A clear window protects the photograph in each half of a locket. The wearer fits and removes it at home. Positions are from the body centre, y toward the catch.

- It sits behind a flat brass rim with an oval opening of 28 x 21 mm, cut straight on the hinge side at y = -9.85. It has to go in through that opening and then stay behind it.
- Room behind the rim: an oval of about 31 x 24 mm, with hinge tubes beyond y = -11.7.
- Felt presses the photograph and this part against the rim.
- In the back half the catch's 0.5 mm wire foot stands behind the rim at x = 0, y = 11.1 to 11.2.
- A pin must be able to get it out again without scratching the rim.
- Skin oil and fingerprints; no heat.
- Two per locket, 20,000 a year.

It must be larger than the hole it enters, so it has to bend. Glass is out; clear polyester film 0.2 mm thick bows through. Taking its 22.5 mm width down to the 20.35 mm opening means a radius of about 15 mm and a strain of 0.1 / 15 = 0.7%, from which it springs flat.

The oval of 29.5 x 22.5 mm lies 0.75 mm under the rim, and up to 1.4 mm along the straight hinge side. Being oval, it cannot turn by more than about 14° in its room, which leaves it some 0.8 mm all round. Turned that far, or slid hard to one end, its edge would just show from under the rim, by less than 0.1 mm; turned by some 9° and slid cornerwise as well, it would show by up to about 0.9 mm. Only the grip of the felt keeps it from there.

A round notch of 1.5 mm radius at the catch side does two jobs. It reaches 0.75 mm into the visible opening, where a pin can push the film toward the hinge and lift its edge, and it clears the wire foot of the catch. Its corners are rounded to 0.75 mm. The plain outline is cut on a steel-rule die.

CAD program (FreeCAD, mm):

```python
"""Cover."""

import FreeCAD as App
import Part
from FreeCAD import Vector

LENGTH, WIDTH = 32, 25
A, B = LENGTH / 2, WIDTH / 2
COVER_T, COVER_INSET = 0.2, 1.25
PICK_R = 1.5  # a pin in this notch slides the cover toward the hinge and lifts it; the notch also clears the foot of the catch


ellipse = Part.Ellipse(Vector(0, 0, 0), A - COVER_INSET, B - COVER_INSET)
notch = Part.Circle(Vector(0, B - COVER_INSET, 0), Vector(0, 0, 1), PICK_R)
cover_outline = Part.Face(Part.Wire(ellipse.toShape())).cut(
    Part.Face(Part.Wire(notch.toShape()))
)

cover = cover_outline.Faces[0].extrude(Vector(0, 0, COVER_T))

# the two upright edges at the mouth of the notch
notch_edges = [
    e
    for e in cover.Edges
    if abs(e.CenterOfMass.z - COVER_T / 2) < 1e-6 and e.CenterOfMass.y > B / 2
]
cover = cover.makeFillet(PICK_R / 2, notch_edges)

result = cover
Part.show(result)
```
